This shaft carries the rotor of a 1,500 W vehicle motor at 3,000 rpm, with a gear pinion at one end and a brake at the other. From the gearbox's face, positive toward the brake, it meets the pinion's collar at −29.3 mm and takes its 14 mm shank, 22 mm long; a 22 mm oil seal from −9 to −2 mm; an M25 × 1.5 locknut and a 25 mm bearing at 8 to 23 mm; a 30 mm bore rotor from 55 to 185 mm; a 20 mm bearing at 199 to 213 mm; an 18 mm ring magnet from 217.1 mm; and a 16 mm brake hub from 225.5 to 243.5 mm. Torque reaches 8.5 N m, and the pinion pushes sideways with about 1 kN at −42 mm; 1,500 a year.

The fits lie on one axis and step down toward both ends, so the shaft is turned from tempered 42CrMo4 bar and its seats are ground. Rotor, rear bearing, magnet and hub go on from the brake end; front bearing and nut go on from the other.

The pinion is a separate piece, so the nose has a 14 mm socket, 23 mm deep, and a 4 mm cross hole for a pin. This lets the shaft stay tough while the pinion is hard. The nose is 20 mm across, which leaves a 3 mm wall.

Bending is worst at the nose's cross hole, 23 mm from the pinion's push: 1,000 × 23 / 420 = 55 MPa without any help from the pinion's shank, well within the steel. The thread's 22.7 mm relief, 50 mm from the push, sees 44 MPa. Torsion adds little.

A 32 mm shoulder backs the front bearing, and the nut clamps it there to take the gear's thrust. The rotor seat is 0.03 mm over 30 mm and has a long keyseat. The brake hub's seat has a smaller keyseat and a circlip groove.

CAD program (FreeCAD, mm):

```python
"""Motor shaft. The origin is in the nose's end face, at -29.3 mm from the gearbox's face, and z runs toward the brake."""

import FreeCAD as App
import Part
from FreeCAD import Vector
from math import cos, radians, sqrt

BEARING_GRIP = 0.01  # k6 seats
PRESS = 0.03  # wheels and cores on their shafts
ROOT = -0.5  # radius at turned shoulders
MOTOR_RISE = 28
FLANGE_X = -136  # the housing's motor face
MODULE = 1.5
HELIX = 15
PINION_TEETH, GEAR_TEETH = 15, 69
PINION_R, GEAR_R = (MODULE * teeth / 2 / cos(radians(HELIX)) for teeth in (PINION_TEETH, GEAR_TEETH))
OFFSET = 14  # the pinion's axis above the layshaft
PINION_HEEL = -36
LAY_RISE = MOTOR_RISE - OFFSET
LAY_X = -sqrt((PINION_R + GEAR_R) ** 2 - LAY_RISE**2)
ROTOR_KEY = (8, 7, 100, 4)
HUB_KEY = (5, 5, 16, 3)
STATOR_S = 60
STACK_L = 120
ROTOR_BORE = 30
BALANCE_T = 5
MOTOR_FRONT_BEARING, MOTOR_REAR_BEARING, MOTOR_SEAL = (25, 52, 15, 33.6, 34.2), (20, 47, 14, 28.6, 29.2), (22, 47, 7)
MOTOR_BEARING_S, REAR_MOTOR_BEARING_S, MOTOR_SEAL_S = 8, 199, -9
RETAINER_S = MOTOR_BEARING_S + MOTOR_FRONT_BEARING[2]
THREAD_D = 25
THREAD_RELIEF = (22.7, 2.65)
LOCKNUT_W = 9
NOSE_D = 20
SHANK_D = 14
SHANK_L = 22
COLLAR_L = 7
PIN_D = 4
PIN_AT = 10
NOSE_S = FLANGE_X - (LAY_X + PINION_HEEL - COLLAR_L)
BOARD_S = 219
BOARD_T = 1.6
TARGET_SEAT = 18
TARGET_W = 8
TARGET_S = BOARD_S + BOARD_T + 0.5 - TARGET_W / 2
HUB_S = 225.5
HUB_BORE = 16
HUB_L = 18


def section(outline):
    """The half section of a round piece, from corners (diameter, z, edge): an edge above 0 is a chamfer, below 0 a radius.

    The first corner is plain, and corners with an edge are square."""
    corners = [Vector(d / 2, 0, z) for d, z, *edge in outline]
    edges = []
    pen = corners[0]
    for i in range(1, len(corners)):
        corner = corners[i]
        edge = outline[i][2] if len(outline[i]) > 2 else 0
        size = abs(edge)
        start = corner + (corners[i - 1] - corner).normalize() * size
        end = corner + (corners[(i + 1) % len(corners)] - corner).normalize() * size
        edges.append(Part.LineSegment(pen, start).toShape())
        if edge > 0:
            edges.append(Part.LineSegment(start, end).toShape())
        elif edge < 0:
            centre = start + end - corner
            middle = centre + (corner - centre).normalize() * size
            edges.append(Part.Arc(start, middle, end).toShape())
        pen = end
    edges.append(Part.LineSegment(pen, corners[0]).toShape())
    return Part.Face(Part.Wire(edges))


def turned(outline):
    """The round piece about Z with this half section."""
    return section(outline).revolve(Vector(0, 0, 0), Vector(0, 0, 1), 360)


def from_station(zero, outline):
    return [(d, station - zero, *edge) for d, station, *edge in outline]


def groove(d, floor, start, width):
    return [(d, start), (floor, start), (floor, start + width), (d, start + width)]


def keyseat(d, key, z):
    """The seat of a key in a shaft, on its +x side, centred at z."""
    width, height, length, depth = key
    x, r = d / 2 - depth, width / 2
    low, high = z - length / 2 + r, z + length / 2 - r
    slot = Part.Wire([
        Part.LineSegment(Vector(x, r, low), Vector(x, r, high)).toShape(),
        Part.Arc(Vector(x, r, high), Vector(x, 0, high + r), Vector(x, -r, high)).toShape(),
        Part.LineSegment(Vector(x, -r, high), Vector(x, -r, low)).toShape(),
        Part.Arc(Vector(x, -r, low), Vector(x, 0, low - r), Vector(x, r, low)).toShape(),
    ])
    return Part.Face(slot).extrude(Vector(height, 0, 0))


MOTOR_JOURNAL, REAR_JOURNAL, ROTOR_SEAT, HUB_SEAT = MOTOR_FRONT_BEARING[0] + BEARING_GRIP, MOTOR_REAR_BEARING[0] + BEARING_GRIP, ROTOR_BORE + PRESS, HUB_BORE - 0.02
SHAFT_END_S = HUB_S + HUB_L + 3
THREAD_S, ROTOR_S, ROTOR_END_S = MOTOR_BEARING_S - LOCKNUT_W - 0.5, STATOR_S - BALANCE_T, STATOR_S + STACK_L + BALANCE_T + 1
TARGET_NECK = TARGET_SEAT - 0.06
MOTOR_SHAFT = from_station(NOSE_S, [
    (0, NOSE_S), (NOSE_D, NOSE_S, 0.5), (NOSE_D, MOTOR_SEAL_S - 6), (MOTOR_SEAL[0], MOTOR_SEAL_S - 3), (MOTOR_SEAL[0], THREAD_S), (THREAD_D, THREAD_S, 1.1), (THREAD_D, MOTOR_BEARING_S - 1),
    (MOTOR_JOURNAL, MOTOR_BEARING_S + 1), (MOTOR_JOURNAL, RETAINER_S, ROOT), (32, RETAINER_S, 0.5), (32, ROTOR_S - 8), (34, ROTOR_S - 5), (34, ROTOR_S), (ROTOR_SEAT, ROTOR_S, ROOT),
    (ROTOR_SEAT, ROTOR_END_S, 0.5), (28, ROTOR_END_S), (28, REAR_MOTOR_BEARING_S, 0.3), (REAR_JOURNAL, REAR_MOTOR_BEARING_S, ROOT), (REAR_JOURNAL, TARGET_S, 0.3), (TARGET_NECK, TARGET_S, -0.4),
    (TARGET_NECK, HUB_S, 0.2), (HUB_SEAT, HUB_S, -0.4), (HUB_SEAT, SHAFT_END_S, 0.5), (0, SHAFT_END_S),
])
THREAD_GROOVE = groove(THREAD_D + 1, THREAD_RELIEF[0], MOTOR_BEARING_S - 1.5 - NOSE_S, THREAD_RELIEF[1])
HUB_CLIP_GROOVE = groove(HUB_BORE + 1, 15.2, HUB_S + HUB_L - NOSE_S, 1.1)  # DIN 471 16 x 1
ROTOR_KEY_S, HUB_KEY_S, SOCKET_DEPTH = STATOR_S + STACK_L / 2, HUB_S + HUB_L / 2, SHANK_L + 1
SOCKET_DRILL = SHANK_D - 0.25
SOCKET = [(0, 0), (SHANK_D + 1, 0), (SHANK_D, 0.5), (SHANK_D, SOCKET_DEPTH), (SOCKET_DRILL, SOCKET_DEPTH), (SOCKET_DRILL, SOCKET_DEPTH + 1), (0, SOCKET_DEPTH + 1 + 0.3 * SOCKET_DRILL)]

shaft = turned(MOTOR_SHAFT)
for outline in (THREAD_GROOVE, HUB_CLIP_GROOVE):
    shaft = shaft.cut(turned(outline))
shaft = shaft.cut(turned(SOCKET))
shaft = shaft.cut(keyseat(ROTOR_BORE, ROTOR_KEY, ROTOR_KEY_S - NOSE_S))
shaft = shaft.cut(keyseat(HUB_BORE, HUB_KEY, HUB_KEY_S - NOSE_S))
shaft = shaft.cut(Part.makeCylinder(PIN_D / 2, NOSE_D + 2, Vector(-NOSE_D / 2 - 1, 0, PIN_AT), Vector(1, 0, 0)))

result = shaft.removeSplitter()
Part.show(result)
```
